A truck's tiller arm tilts by 80° between two upright cheeks. The pin on which it turns also tells the controls how far it is tilted: a contactless sensor reads a small magnet in the pin's end.

Measured along the pin from the middle:

- The cheeks' outer faces are at ±50 mm. Each holds a plain bush with a 15.02 mm bore, from 41 to 50 mm.
- The arm's hub has a 15 mm bore and reaches to ±40.8 mm. An M5 set screw in it, at -20 mm, makes the pin turn with the arm.
- Magnet: 6 mm across, 3 mm thick, magnetised across its diameter, flush with the right-hand end. The sensor sits directly outside it.
- Radial load up to 1.5 kN when someone leans on the tiller.
- Dry, indoor use; 400 a year.

The magnet decides the material. An ordinary steel pin would draw its field away from the sensor, so the pin is of stainless steel 303, which is practically non-magnetic and turns well.

It is a plain pin, 100 mm long, so that both ends lie flush with the cheeks. Its ends are turned and the diameter is ground to 14.96 mm. That slips through the 15 mm hub and leaves 0.06 mm in the bushes. Slim lead-ins at both ends help it through hub and bushes.

A flat-bottomed hole in one end, 6.1 mm across and 3 mm deep, takes the magnet flush, with room for glue.

The load is small for this diameter: 750 N at each bush is about 6 MPa of bearing pressure. The pin has no groove or head, because the hub's set screw holds it endways as well as in rotation.

The model, in CadQuery:

```python
"""Pivot pin. Turns with the arm; the pitch sensor reads the magnet in its end."""

import cadquery as cq

SLIP = 0.04  # a running or slip fit is this much under
LEAD = 0.5  # lead-in chamfer
YOKE_HALF = 50
PIVOT_D = 15
MAGNET = (6, 3)

r = (PIVOT_D - SLIP) / 2

pin = (
    cq.Workplane("XZ")
    .polyline([
        (0, -YOKE_HALF),
        (r - LEAD, -YOKE_HALF),
        (r, -YOKE_HALF + 1),
        (r, YOKE_HALF - 1),
        (r - LEAD, YOKE_HALF),
        (0, YOKE_HALF),
    ])
    .close()
    .revolve(360, (0, 0), (0, 1))
    .faces(">Z")
    .workplane()
    .hole(MAGNET[0] + 0.1, MAGNET[1])
)

result = pin
```
